- Driven follower of a two-jaw gripper; its partner moves it through teeth.
- Datum: its own pivot, finger towards -x, partner's pivot at y = -20 mm.
- Pivot: fixed journal of 3.95 mm diameter, 5.4 mm between end faces.
- Partner's teeth: module 2, 25° pressure angle, ten to a full turn, three present. Seen as a mirror image in this datum, they stand at 243°, 279° and 315°. The jaws swing 40° each.
- A glued rubber pad, 5 mm high, meets its twin on the line y = -10. It has a flat nose from x = -47 to -42, then a 14 mm face rising at 17°, and is 4 mm thick behind that face.
- Tip force: 1.6 N in use, up to 7 N if the servo stalls.
- 150 a year.

Finger and gear are one flat outline, so a laser cuts both from 5 mm acrylic, as high as the pad and with 0.4 mm of end play on the journal. Cast sheet may be 0.9 mm thicker than its name and would then jam, so each sheet is gauged to 5 ± 0.25 mm before it is cut, which leaves 0.15 to 0.65 mm.

A swing of 40° is little more than one 36° pitch, so three teeth are enough. They stand at 261°, 297° and 333°, half a pitch on from the partner's, so that tooth meets gap. Module 2 makes each tooth about 3 mm thick, which suits a laser, with 0.2 mm of backlash.

The pad sits in a rebate of its own shape. The step at the heel takes the push along the finger, which glue alone would otherwise carry.

The finger is 7 mm deep at its neck, 17 mm from the pivot. A stalled servo bends it there with 7 × 30 = 210 N mm, about 5 MPa.

The teeth are the weaker spot. The same stall puts 7 × 47 / 10 = 33 N on one of them. At its tip, 4.5 mm above a root 2.7 mm thick, that makes about 24 MPa, and the sharp corner at the root may double it. Cast acrylic breaks at about 70 MPa, so the teeth bear a brief stall, but shouldn't be left under a lasting one. The program still draws that corner sharp; it must be rounded to 0.5 mm, which brings the peak down to about 36 MPa. There is room for it, since the root lies 7.5 mm from the pivot and the partner's tips come no nearer than 8 mm.

The eye is drilled and reamed to 4 mm in a jig, for 0.05 mm of running play.

The model, in OpenSCAD:

```openscad
// Idler jaw, about its own pivot. It lies the other way up from its partner, its teeth half a pitch on.

$fn = 180;

LINK_SHEET = 5;                              // thickness of the jaw's sheet
EYE_BORE = 4;
JAW_L = 47;
MODULE = 2;
TEETH = 10;
PRESSURE_ANGLE = 25;
BACKLASH = 0.2;
JAW_Y = MODULE * TEETH / 2;
JAW_ROOT = JAW_Y - 1.25 * MODULE;
FIRST_TOOTH = 243;
JAW_TEETH = 3;
FINGER = [[-17, -10, 19], [3 - JAW_L, -6, 3], [-29, -1.5, 2], [-17, -8, -10]];   // x, y, radius; negative for a hollow
// the noses meet flat; the long faces are parallel 25 apart
PAD_NOSE = 5;
PAD_FACE = 14;
PAD_ANGLE = 17;
PAD_T = 4;
PAD_KNEE = [PAD_NOSE - JAW_L, -JAW_Y];       // from the jaw's pivot


function polar(r, angle, start = [0, 0]) = start + r * [cos(angle), sin(angle)];

function heading(a, b) = atan2(b.y - a.y, b.x - a.x);

function on_link(start, angle, x, y) = polar(y, angle + 90, polar(x, angle, start));

function degrees(a) = a * 180 / PI;

function full_turn(a) = a - 360 * floor(a / 360);

function arc(centre, r, from, sweep) =
    let (n = max(4, ceil($fn * abs(sweep) / 360)))
    [for (i = [0:n]) polar(r, from + sweep * i / n, centre)];

// The arc from a through b to c.
function three_point_arc(a, b, c) =
    let (
        u = b - a,
        v = c - a,
        centre = a + [v.y * (u * u) - u.y * (v * v), u.x * (v * v) - v.x * (u * u)] / (2 * cross(u, v)),
        from = heading(centre, a),
        sweep = full_turn(heading(centre, c) - from + 180) - 180
    )
    arc(centre, norm(a - centre), from, sweep);


// The face inside a taut line that runs anticlockwise round the circles.
module outline(circles) {
    n = len(circles);
    ways = [for (k = [0:n - 1])
        let (a = circles[k], b = circles[(k + 1) % n])
        heading(a, b) - acos((a[2] - b[2]) / norm([b.x - a.x, b.y - a.y]))];
    polygon([for (k = [0:n - 1])
        let (
            c = circles[k],
            arrive = ways[(k + n - 1) % n],
            leave = ways[k],
            sweep = c[2] > 0 ? full_turn(leave - arrive) : -full_turn(arrive - leave)
        )
        each arc([c.x, c.y], c[2], arrive, sweep)]);
}


// One involute tooth, its flanks as arcs.
base = JAW_Y * cos(PRESSURE_ANGLE);
tip = JAW_Y + MODULE;

function involute(r) = let (a = acos(base / r)) degrees(tan(a)) - a;

function half_tooth(r) =
    90 / TEETH - degrees(BACKLASH / 4 / JAW_Y) + involute(JAW_Y) - involute(max(r, base));

function flank(angle, side) =
    [for (r = [JAW_ROOT - 1, base, JAW_Y + 0.4, tip]) polar(r, angle + side * half_tooth(r))];

module jaw_tooth(angle) {
    right = flank(angle, -1);
    left = flank(angle, 1);
    polygon(concat(
        [left[0], right[0]],
        three_point_arc(right[1], right[2], right[3]),
        three_point_arc(left[3], left[2], left[1])
    ));
}


// In the jaw's frame: flat nose, long face, heel and straight back.
module pad_outline() {
    nose_t = PAD_T / cos(PAD_ANGLE) - PAD_NOSE * tan(PAD_ANGLE);
    polygon([
        [-JAW_L, -JAW_Y],
        PAD_KNEE,
        on_link(PAD_KNEE, PAD_ANGLE, PAD_FACE, 0),
        on_link(PAD_KNEE, PAD_ANGLE, PAD_FACE, PAD_T),
        [-JAW_L, nose_t - JAW_Y]
    ]);
}


module jaw_sketch(first_tooth) {
    difference() {
        union() {
            outline(concat([[0, 0, JAW_ROOT]], FINGER));
            for (k = [0:JAW_TEETH - 1])
                jaw_tooth(first_tooth + k * 360 / TEETH);
        }
        pad_outline();
        circle(d = EYE_BORE);
    }
}


linear_extrude(LINK_SHEET)
    jaw_sketch(FIRST_TOOTH + 180 / TEETH);
```
